The middle shaft of a two-stage gearbox takes 7.9 N m (17.5 N m peak) from a wheel and hands it on at the same speed, 467 rpm, both ways.

Measure from its front end. Ball bearings of 12 mm bore and 10 mm width sit at 0 to 10 and 59 to 69, each needing a shoulder on its inner ring only (18.4 mm across at most). The wheel, bore 16 H6 and 12 mm wide, occupies 45 to 57, is pushed on from the rear, and has a 5 x 5 x 12 key centred at 51.5. Its teeth are left-handed, 20° helix, on a 22.3 mm pitch radius.

The driven gear lies at 12 to 28 on a parallel axis 46.59 mm away: 30 teeth, module 1.5, 15° right-hand helix, 20° pressure angle. It is lubricated by grease for life. 6,000 a year are needed.

Equal speed means 30 teeth here too, left-handed to mesh with a right-hand mate. The wheel is also left-handed; as it is driven and these teeth drive, the thrusts oppose, 129 N against 91 N, and the bearings see only the difference.

The teeth are cut on the shaft itself, which saves a second press fit and key. They are 17 mm wide, half a millimetre past the mate at each end, so an axial error does not shorten the contact.

The blank is turned from 16MnCr5, the teeth are hobbed and case-hardened, and the seats ground. Behind the teeth a 22 mm body makes the wheel's shoulder at 45. The wheel's seat is 0.03 mm over its bore. In front, 16 mm is enough for the bearing's shoulder and stays clear of its outer ring.

The model, in build123d:

```python
"""Countershaft, along z toward the rear. Its front end lies at z = 57, so a place in the brief is z less 57."""

import math
from build123d import *

LEAD_IN = 0.5  # chamfer at bores and shaft ends
PRESS = 0.03  # gear seats over their bores
SEAT = 0.006  # bearing seats over their bores, the middle of k5; every outer ring slides in an H7 pocket
RELIEF_W, RELIEF_DEEP = 1.5, 0.25  # run-out for the grinding wheel at a shoulder
CENTRE_D = 4  # 60 degree centre holes


def polar(radius, angle):
    return radius * math.cos(math.radians(angle)), radius * math.sin(math.radians(angle))


def lean(depth, angle):
    return depth * math.tan(math.radians(angle))


PRESSURE_ANGLE, BACKLASH = 20, 0.05  # each gear's teeth are this much thin
WHEEL = dict(module=1, teeth=42, helix=-20, shift=-0.2, front=102, width=12)
COUNTER_PINION = dict(module=1.5, teeth=30, helix=-15, shift=0, front=68.5, width=17)


def pitch_r(gear):
    return gear["module"] * gear["teeth"] / 2 / math.cos(math.radians(gear["helix"]))


def tip_r(gear):
    return round(pitch_r(gear) + gear["module"] * (1 + gear["shift"]), 2)


def back(gear):
    return gear["front"] + gear["width"]


def twist(gear, length):
    return math.degrees(lean(length, gear["helix"]) / pitch_r(gear))


B6201 = (12, 32, 10, 18.4)
COUNTER_FRONT_Z = 57
COUNTER_REAR_Z = 116
WHEEL_KEY = (5, 12, 3, 2.3)
WHEEL_KEY_Z = 108.5
SHOULDER_D = 16
COUNTER_BODY_D, WHEEL_BORE = 22, 16


def outline(points, plane=Plane.XZ):
    """A closed sketch through the points; a third number rounds that corner."""
    with BuildSketch(plane) as sketch:
        Polygon(*[p[:2] for p in points], align=None)
        for p in points:
            if len(p) > 2:
                fillet(sketch.vertices().sort_by_distance((p[0], p[1], 0))[0], p[2])
    return sketch.sketch


def turned(points):
    """The solid of revolution of (radius, z) points."""
    with BuildPart() as solid:
        revolve(outline(points), axis=Axis.Z)
    return solid.part


def tooth_gap(gear):
    """The room between two helical teeth; a tooth lies on +x at the front face."""
    r, m, helix = pitch_r(gear), gear["module"], math.radians(gear["helix"])
    slope = math.atan(lean(1, PRESSURE_ANGLE) / math.cos(helix))
    base, root, top = r * math.cos(slope), r - m * (1.25 - gear["shift"]), tip_r(gear) + 0.2 * m
    thick = (m * (math.pi / 2 + 2 * lean(gear["shift"], PRESSURE_ANGLE))) / math.cos(helix) - BACKLASH

    def half_gap(radius):
        roll = math.acos(min(base / radius, 1))
        return 180 / gear["teeth"] - math.degrees(thick / 2 / r + math.tan(slope) - slope - math.tan(roll) + roll)

    foot = max(base, root + 0.2 * m)
    radii = [foot + (top - foot) * (k / 5) ** 1.5 for k in range(6)]
    flank = [polar(radius, half_gap(radius)) for radius in radii]
    other = [(x, -y) for x, y in flank]
    corner = polar(root, 0.7 * half_gap(foot))
    with BuildSketch(Plane.XY.offset(gear["front"] - 0.5).rotated((0, 0, 180 / gear["teeth"] - twist(gear, 0.5)))) as gap:
        with BuildLine():
            Spline(*flank)
            Spline(*other)
            Line(flank[-1], other[-1])
            Polyline(flank[0], corner, (corner[0], -corner[1]), other[0])
        make_face()
    return Solid.extrude_linear_with_rotation(gap.sketch.face(), (0, 0, gear["front"] - 0.5), (0, 0, gear["width"] + 1), twist(gear, gear["width"] + 1))


def centre_hole(z, way, d=CENTRE_D):
    return [(0, z + way * d / 2 / lean(1, 30)), (d / 2, z)][::way]


def relieved(d, shoulder, way):
    """Where a ground seat meets its shoulder; way is +1 if the seat lies in front of it."""
    edge = shoulder - way * RELIEF_W
    return [(d / 2, edge), (d / 2 - RELIEF_DEEP, edge), (d / 2 - RELIEF_DEEP, shoulder)][::way]


def nose(d, z, way, size=LEAD_IN):
    """The chamfered end of a diameter that runs on in the direction of way."""
    return [(d / 2 - size, z), (d / 2, z + way * size)][::way]


def keyway(key, d, z):
    """A closed keyway on +x."""
    with BuildPart() as slot:
        with BuildSketch(Plane.YZ.offset(d / 2 - key[2])):
            with Locations((0, z)):
                SlotOverall(key[1], key[0], rotation=90)
        extrude(amount=key[2] + 0.1)
    return slot.part


COUNTER_END = COUNTER_REAR_Z + B6201[2]

journal, seat, tip, collar = B6201[0] + SEAT, WHEEL_BORE + PRESS, 2 * tip_r(COUNTER_PINION), COUNTER_FRONT_Z + B6201[2]
front, rear = COUNTER_PINION["front"], back(COUNTER_PINION)
with BuildPart() as shaft:
    add(turned([*centre_hole(COUNTER_FRONT_Z, 1), *nose(journal, COUNTER_FRONT_Z, 1), *relieved(journal, collar, 1), (SHOULDER_D / 2, collar), (SHOULDER_D / 2, front, 0.4), *nose(tip, front, 1), *nose(tip, rear, -1),
                (COUNTER_BODY_D / 2, rear, 1), (COUNTER_BODY_D / 2, WHEEL["front"]), *relieved(seat, WHEEL["front"], -1), *nose(seat, COUNTER_REAR_Z, -1),
                *relieved(journal, COUNTER_REAR_Z, -1), *nose(journal, COUNTER_END, -1), *centre_hole(COUNTER_END, -1)]))
    add(keyway(WHEEL_KEY, WHEEL_BORE, WHEEL_KEY_Z), mode=Mode.SUBTRACT)
    with PolarLocations(0, COUNTER_PINION["teeth"]):
        add(tooth_gap(COUNTER_PINION), mode=Mode.SUBTRACT)

result = shaft.part
```
